Lid of a pool robot's debris tub; 50,000 a year. Datum: pump axis, floor; y toward the nose.

- Rim at z 86.5, corners (±92, −172), (±221, −69), (±220, 44), (±136, 131), (±64, 230). A filter wall locates it 3.3 mm inside.
- Swivel ring: 50 mm spigot, z 153 to 163, 66 mm flange above, 3 mm key at y 30. Below it a 66 mm plate locks the pump turret on; in hauling it pulls the lid up at z 153.
- Latches 68 mm wide at y −10: teeth press down at x ±211, z 96; lips hook in at z 122.
- Two stops, feet 13 x 16 mm, z 153, at (118.5, −2) and opposite; screw bosses in the middle, down to z 147.
- Shelves: seats at z 146.5, y −120 and 120, 124 and 106 mm wide, rising outward 5° and 6.7°; screws at (±50.3, −146), (±40, 150), z 140. The pump's jet runs out over them.
- Filter ribs cross at x ±90, y −50 and 70, top z 98; suction lifts them with 240 N.

Hauling: 100 N. Sun, chlorine. Trapped air must escape.

Sun and chlorine point to ASA. Injection moulding gives the shape in one shot, and I keep every recess open upward or downward so that the mould needs no slides.

The shell is a 2.5 mm skin under a shallow dome, cut flat at z 163 for the ring's flange. A collar hangs from the flat, with a 50 mm bore that opens upward for draft.

Each latch gets a channel in the flank. Its ledge at z 96 takes 50 N on about 1.8 x 68 mm, 0.4 MPa. A finger well behind the ridge at z 122 lets the owner reach the latch's lip.

Four posts of crossed ribs hang down to 0.5 mm above the filter's crossings. They taper to 1 mm at the tip; 60 N on 23 mm² is under 3 MPa.

Shelves and stops sit in shallow seats and are screwed from below, so they can be replaced. Ten 2.5 mm holes let the air out. Two of them, at (±50, 0), go through the flat, clear of the ring's flange: the next highest meet the ceiling at z 158.5, 2 mm below the flat's underside, and alone would leave about 30 cm³ round the collar.

The model, in FreeCAD:

```python
"""Upper shell."""

import math

import FreeCAD as App
import Part
from FreeCAD import Vector

WALL = 2.5
DRAFT = 1  # degrees
CLEAR = 3.2
BOSS = 6.4
SEAM, SEAM_GAP = 86, 1  # the filter's flange lies in the gap
LID_RIM = SEAM + SEAM_GAP / 2
PLAN = [(92, -172, 40), (221, -69, 14), (220, 44, 14), (136, 131, 900), (64, 230, 22)]
LATCH_Y, LATCH_W = -10, 68
CHANNEL_X, CHANNEL_W = 213.5, LATCH_W + 1.6
LID_LEVELS = [
    (LID_RIM, PLAN),
    (128, [(88, -166, 40), (215, -65, 13), (207, 49, 13), (132, 127, 900), (60, 224, 20)]),
    (170, [(76, -152, 40), (196, -57, 12), (176, 60, 12), (119, 116, 900), (51, 209, 18)]),
]
FACET = [(99, [(241, 23, 0), (137, 132, 900), (50, 251, 0), (260, 260, 0)]), (155, [(235, 63, 0), (97, 76, 95), (33, 250, 0), (260, 260, 0)])]  # hollow flank toward the nose
CROWN, CROWN_RX, CROWN_RY, CREASE_R, LIP_R = 167, 630, 535, 3, 2
COLLAR_TOP, COLLAR_FOOT, COLLAR_D = 163, 153, 50
DISH = [(0, -49, 6), (95, -73, 6), (95, 54, 6), (0, 25, 6)]  # hand recess, on its sloping floor
DISH_AT, DISH_SLOPE = (140, 0, 146), 13
WELL = [(170, -38, 7), (195, -41, 2), (195, 21, 2), (170, 13, 7)]  # finger well, at its floor
WELL_FLOOR, RIDGE_TOP = 104, 122
CATCH_Z = 96  # the ledge that the latch's tooth bears on, outboard of its hinge
LID_CHANNEL = [(CHANNEL_X + 0.4, 70), (CHANNEL_X - 0.3, CATCH_Z, 1.6), (207.5, CATCH_Z), (207, 104), (202.5, RIDGE_TOP), (190.5, RIDGE_TOP), (189, 150), (240, 150), (240, 70)]
GRIP_W = 90
GRIP = [(-174, 88, 0), (-168, 112, 26), (-126, 123, 8), (-124.5, 175, 0), (-200, 175, 0), (-200, 88, 0)]  # hollow under the front shelf
VENT_D, VENTS = 2.5, [(148, -78), (148, 43), (56, 205), (30, -76), (50, 0)]  # the last pair empties the flat, where the ceiling is highest
HOOK_X = 118.5
HOOK_SEAT = 153
HOOK_FOOT = (13, 16)
HOOK_BOSS_END = HOOK_SEAT - 6
SHELF_ROOT, SHELF_ROOT_Z, SHELF_TIP = 120, 149, 222
SHELVES = {"front": dict(rise=9, root_w=62, turn=180, screws=(50.3, 146)), "nose": dict(rise=12, root_w=53, turn=0, screws=(40, 150))}
SHELF_W = 46
SHELF_BOSS_END = 140
GUSSET_X, GUSSET = 23, [(211, 122), (186, 152), (150, 147), (150, 143.5), (180, 134.5)]
FRAME_RIBS_X, FRAME_RIBS_Y, FRAME_RIB_H = (-150, -90, -30, 30, 90, 150), (-110, -50, 10, 70, 130, 180), 12
FILTER_POSTS = [(FRAME_RIBS_X[i], FRAME_RIBS_Y[k]) for i in (1, 4) for k in (1, 3)]  # with them a mesh choked to 2 kPa bows 2 mm
X, Y, Z = Vector(1, 0, 0), Vector(0, 1, 0), Vector(0, 0, 1)
FLAT = App.Placement()
SIDE = App.Placement(Vector(), App.Rotation(Y, Z, X, "ZXY"))  # profiles in (y, z), drawn along x
FRONT = App.Placement(Vector(), App.Rotation(X, Z, Vector(0, -1, 0), "ZXY"))  # profiles in (x, z), drawn along -y


def tan(degrees):
    return math.tan(math.radians(degrees))


def whole(half):
    """An outline from its right half."""
    return [*half, *((-c[0], *c[1:]) for c in reversed(half))]


def pair(shape):
    return [shape, shape.mirror(Vector(0, 0, 0), X)]


def placed(shape, plane, at=0):
    """The shape on a plane, at a height above it."""
    return shape.transformed((plane * App.Placement(Vector(0, 0, at), App.Rotation())).toMatrix())


def oblong(w, h, r=0, x=0, y=0):
    return [(x + a * w / 2, y + b * h / 2, r) for a, b in ((1, -1), (1, 1), (-1, 1), (-1, -1))]


def inward(corners):
    """The inward normal of the side that follows each corner."""
    points = [Vector(c[0], c[1], 0) for c in corners]
    sides = list(zip(points, points[1:] + points[:1]))
    hand = math.copysign(1, sum(a.cross(b).z for a, b in sides))
    return [Vector(a.y - b.y, b.x - a.x, 0).normalize() * hand for a, b in sides]


def set_in(corners, inset):
    """The corners of an outline that is set in by one size, or by one for each corner."""
    insets, normals, moved = inset if isinstance(inset, list) else [inset] * len(corners), inward(corners), []
    for i, (x, y, *r) in enumerate(corners):
        a, b = normals[i - 1], normals[i]
        shift = (a + b) * (insets[i] / (1 + a.dot(b)))
        before = corners[i - 1]
        convex = math.copysign(1, Vector(before[0] - x, before[1] - y, 0).dot(b))
        moved.append((x + shift.x, y + shift.y, max(r[0] - convex * insets[i], 0.4) if any(r) else 0))
    return moved


def outline(corners, inset=0):
    """A closed wire of lines and corner arcs."""
    corners = set_in(corners, inset)
    points, turns = [Vector(x, y, 0) for x, y, _ in corners], []
    for i, (p, (_, _, r)) in enumerate(zip(points, corners)):
        back, on = (points[i - 1] - p).normalize(), (points[(i + 1) % len(points)] - p).normalize()
        half = back.getAngle(on) / 2
        turns.append([p + back * (r / math.tan(half)), p + (back + on).normalize() * (r / math.sin(half) - r), p + on * (r / math.tan(half))] if r else [p])
    edges = []
    for turn, following in zip(turns, turns[1:] + turns[:1]):
        if len(turn) == 3:
            edges.append(Part.Arc(*turn).toShape())
        edges.append(Part.LineSegment(turn[-1], following[0]).toShape())
    return Part.Wire(edges)


def loft(wires, ruled):
    return Part.makeLoft(wires, True, ruled, False, 8)


def drafted(corners, start, end, draft=DRAFT, plane=FLAT, inset=0):
    """A prism that has the outline at start and narrows toward end."""
    return loft([placed(outline(corners, inset + abs(at - start) * tan(draft)), plane, at) for at in (start, end)], True)


def slab(corners, start, end, plane, inset=0):
    face = Part.Face(placed(outline(corners, inset), plane, start))
    return face.extrude(plane.Rotation.multVec(Vector(0, 0, end - start)))


def peg(d, start, end, draft=DRAFT):
    """A round boss or core pin that has the diameter at start and narrows toward end."""
    base, way, height = Vector(0, 0, start), Vector(0, 0, math.copysign(1, end - start)), abs(end - start)
    if not draft:
        return Part.makeCylinder(d / 2, height, base, way)
    return Part.makeCone(d / 2, d / 2 - height * tan(draft), height, base, way)


def lofted(levels, inset=0, ruled=True):
    """A loft through (z, corners) levels; the inset is measured square to the leaning walls."""
    wires = []
    for k, (z, corners) in enumerate(levels):
        normals, insets = inward(corners), []
        for i, c in enumerate(corners):
            leans = [max(abs(Vector(other[i][0] - c[0], other[i][1] - c[1], 0).dot(n)) for n in (normals[i - 1], normals[i])) / abs(height - z) for height, other in levels[max(k - 1, 0):k + 2] if height != z]
            insets.append(inset * min(math.hypot(1, max(leans) if ruled else sum(leans) / len(leans)), 2.2))
        wires.append(placed(outline(corners, insets), FLAT, z))
    return loft(wires, ruled)


def blended(solid, way, radius):
    """The solid with the edges of its farthest face rounded."""
    return solid.makeFillet(radius, max(solid.Faces, key=lambda f: f.CenterOfMass.dot(way)).Edges)


def scooped(body, recess, lip):
    """The body less a recess, whose lip is rounded."""
    rest = body.cut(recess)
    if not lip:
        return rest
    old = Part.Compound(body.Edges + recess.Edges)

    def is_new(edge):
        first, last = edge.ParameterRange
        points = [edge.valueAt(first + (last - first) * t) for t in (0.3, 0.5, 0.7)]
        return all(Part.Vertex(p).distToShape(old)[0] > 1e-3 for p in points)

    return rest.makeFillet(lip, [e for e in rest.Edges if not e.Degenerated and is_new(e)])


def crown(inset=0):
    """All that lies under the upper shell's domed top."""
    reach = 260
    sag = reach**2 / (2 * CROWN_RY)
    ribs = []
    for x in (-reach, 0, reach):
        top = CROWN - inset - x**2 / (2 * CROWN_RX)
        ends = [Vector(x, -reach, top - sag), Vector(x, reach, top - sag)]
        arch = Part.BezierCurve()
        arch.setPoles([ends[0], Vector(x, 0, top + sag), ends[1]])
        ribs.append(Part.Wire([arch.toShape(), *Part.makePolygon([ends[1], Vector(x, reach, 0), Vector(x, -reach, 0), ends[0]]).Edges]))
    return loft(ribs, False)


def shelf_plane(name):
    slope = math.degrees(math.atan2(SHELVES[name]["rise"], SHELF_TIP - SHELF_ROOT))
    return App.Placement(Vector(0, SHELF_ROOT, SHELF_ROOT_Z), App.Rotation(X, slope))


def shelf_plan(name):
    return whole([(SHELVES[name]["root_w"], SHELF_ROOT, 3), (SHELF_W + 1.5, 168, 120), (SHELF_W, SHELF_TIP, 6)])


def shelf_seat(name, grow):
    """The upper shell's seat for a shelf, and the ramp that leads the jet onto it."""
    width = 2 * SHELVES[name]["root_w"]
    below = placed(Part.makeBox(600, 600, 200, Vector(-300, -300, -200)), shelf_plane(name), -WALL - grow)
    seat = drafted(shelf_plan(name), 135, 175, -2, inset=-0.2 - grow).cut(below)
    ramp = App.Placement(Vector(0, SHELF_ROOT, SHELF_ROOT_Z), App.Rotation(X, -16))
    way = drafted(oblong(width - 9, 60, 3, y=-26), -grow, 14, -35, ramp, -grow * 0.5)
    return [s.rotated(Vector(0, 0, 0), Z, SHELVES[name]["turn"]) for s in (seat, way)]


def shelf_screws(name):
    """The places of a shelf's screws, turned toward the middle."""
    x, y = SHELVES[name]["screws"]
    return [App.Placement(Vector(x, y, 0), App.Rotation(Z, 180)), App.Placement(Vector(-x, y, 0), App.Rotation())]


def shelf_spots():
    return [App.Placement(Vector(), App.Rotation(Z, shelf["turn"])) * spot for name, shelf in SHELVES.items() for spot in shelf_screws(name)]


def hook_spots():
    return [App.Placement(Vector(), App.Rotation(Z, turn)) * App.Placement(Vector(HOOK_X, -2, 0), App.Rotation()) for turn in (0, 180)]


def lid_hull(inset=0):
    """The upper shell's plain body: leaning sides under the dome."""
    hull = lofted([(z, whole(half)) for z, half in LID_LEVELS], inset, ruled=False)
    hull = hull.common(crown(inset))
    hull = hull.cut(pair(lofted([(z - inset / 2, corners) for z, corners in FACET], -0.8 * inset)))
    if not inset:
        hull = blended(hull, Z, CREASE_R)
    return hull


def lid_body(inset=0):
    """The upper shell as a solid; with an inset, the room inside it."""
    dish = App.Placement(Vector(*DISH_AT), App.Rotation(Y, DISH_SLOPE))
    hand = blended(drafted(DISH, -inset, 16, -28, dish, -inset * 0.6), dish.Rotation.multVec(Vector(0, 0, -1)), 5 + inset)
    well = blended(drafted(WELL, WELL_FLOOR - inset, 150, -5, inset=-inset), Vector(0, 0, -1), 1.6 + inset)
    grip = slab(GRIP, -60, 60, SIDE, -inset).common(drafted(oblong(GRIP_W, 120, 0, y=-160), 170, 70, inset=-inset))
    channel = slab(LID_CHANNEL, -60, 60, FRONT, -inset).common(drafted(oblong(80, CHANNEL_W, 0, 215), RIDGE_TOP + 30, 60, 0.7, inset=-inset - 0.8))
    body = lid_hull(inset).cut(pair(hand))
    for recess in (*pair(well), grip):
        body = scooped(body, recess, 0 if inset else LIP_R)
    body = body.cut([side.translated(Vector(0, LATCH_Y, 0)) for side in pair(channel)])
    for recess in (*shelf_seat("front", inset), *shelf_seat("nose", inset)):
        body = body.cut(recess)
    boss = peg(BOSS + 0.4 + 2 * inset, SHELF_BOSS_END - inset, 160, -DRAFT)
    body = body.cut([placed(boss, spot) for spot in shelf_spots()])
    foot = drafted(oblong(*HOOK_FOOT, 1), HOOK_SEAT - inset, 165, -DRAFT, inset=-0.15 - inset)
    body = body.cut([placed(foot, spot) for spot in hook_spots()])
    boss = peg(BOSS + 0.4 + 2 * inset, HOOK_BOSS_END - inset, 160, -DRAFT)
    body = body.cut([placed(boss, spot) for spot in hook_spots()])
    return body.cut(Part.makeBox(600, 600, 50, Vector(-300, -300, COLLAR_TOP - inset)))


def filter_posts():
    """Crossed ribs that hang from the upper shell and back the filter against the suction."""
    wide, thick, end = 14, 2.4, SEAM + FRAME_RIB_H + 0.5
    post = drafted(oblong(wide, thick), CROWN, end, 0.6).fuse(drafted(oblong(thick, wide), CROWN, end, 0.6)).removeSplitter()
    return [post.translated(Vector(x, y, 0)) for x, y in FILTER_POSTS]


shell = lid_body().cut(lid_body(WALL).cut(filter_posts()))
shell = shell.fuse(peg(COLLAR_D + 2 * WALL + 0.4, COLLAR_TOP - 1, COLLAR_FOOT))  # swivel collar
shell = shell.cut(peg(COLLAR_D, COLLAR_FOOT, COLLAR_TOP + 1, -DRAFT))
shell = shell.cut(Part.makeCylinder(1.6, 8, Vector(0, COLLAR_D / 2 + 5, COLLAR_TOP - 4)))  # keys the glide ring
for x in (-GUSSET_X, GUSSET_X):
    shell = shell.fuse(slab(GUSSET, x - 3, x + 3, SIDE).common(drafted(oblong(2.6, 120, 0, x, 180), 118, 160, 0.7)))
shell = shell.cut([Part.makeCylinder(VENT_D / 2, 70, Vector(side * x, y, 100)) for x, y in VENTS for side in (1, -1)])
shell = shell.cut([placed(peg(CLEAR, 130, 150, 0), spot) for spot in (*shelf_spots(), *hook_spots())])

result = shell.removeSplitter()
Part.show(result)
```
